Guide roller for the moving stage of a lift mast, 600 a year. It runs inside a steel channel with 114 mm between the flanges, rolling on one flange at a time at under 0.1 m/s, and bears 5.4 kN. The channel's web lies 17.5 mm from the plane where the roller's bearing starts. Allow for a fillet of up to 6 mm in the corner between web and flange.

Inside the roller sits a ball bearing of 62 outside diameter and 14 width, which must not let the roller wander toward the moving stage. The channel's width varies from batch to batch, and a loose roller lets the raised load sway.

Contact pressure decides the material. On a tread 11 mm wide and 113.3 across, 5.4 kN gives about 560 MPa, so I use 42CrMo4, turned in two set-ups, hardened, with tread and bearing seat ground.

The diameter leaves 0.7 mm of play in a 114 track. As the channels vary, each batch is turned to its own rails' measured width less that play.

The roller is 15.5 wide, which keeps it 2 mm off the web. A 4 mm bevel on that side starts the tread 6 mm from the web, clear of the fillet. The bearing presses into a seat of 61.98 from the open side, against a lip 1.5 thick and 3 high. The lip is on the web's side of the bearing, so it stops the roller from moving toward the inner stage.

CAD program (build123d, mm):

```python
"""Mast roller."""

from build123d import *

SEAT_PRESS = 0.02
OUTER_W = 130
OUTER_WALL = 8
TRACK_PLAY = 0.7  # each batch of rollers is turned to its rails' measured track, less this
MAST_ROLLER_D = OUTER_W - 2 * OUTER_WALL - TRACK_PLAY
MAST_ROLLER_W = 15.5
MAST_BEARING = (35, 62, 14)
ROLLER_BEVEL = 4


def outline(points, mode=Mode.ADD):
    """A polygon in the open sketch; a third number rounds that corner."""
    face = Face(Wire.make_polygon([p[:2] for p in points]))
    for x, y, r in (p for p in points if len(p) == 3):
        face = face.fillet_2d(r, [face.vertices().sort_by_distance((x, y, 0))[0]])
    add(face if face.normal_at().Z > 0 else -face, mode=mode)


def turned(profile):
    """Revolves (radius, z) points about the z axis."""
    with BuildSketch(Plane.XZ) as section:
        outline(profile)
    revolve(section.sketch, Axis.Z)


MAST_TYRE = (MAST_ROLLER_D, MAST_ROLLER_W, MAST_BEARING)


def tyre_profile(d, width, bearing):
    """A guide roller: the lip, the bearing's N7 seat, the tread, and the bevel toward the web."""
    seat, r = (bearing[1] - SEAT_PRESS) / 2, d / 2
    return [(seat - 3, width), (seat - 3, bearing[2]), (seat, bearing[2]), (seat, 0.5), (seat + 0.5, 0), (r - 0.5, 0), (r, 0.5), (r, width - ROLLER_BEVEL), (r - ROLLER_BEVEL, width)]


with BuildPart() as p:
    turned(tyre_profile(*MAST_TYRE))

result = p.part
```
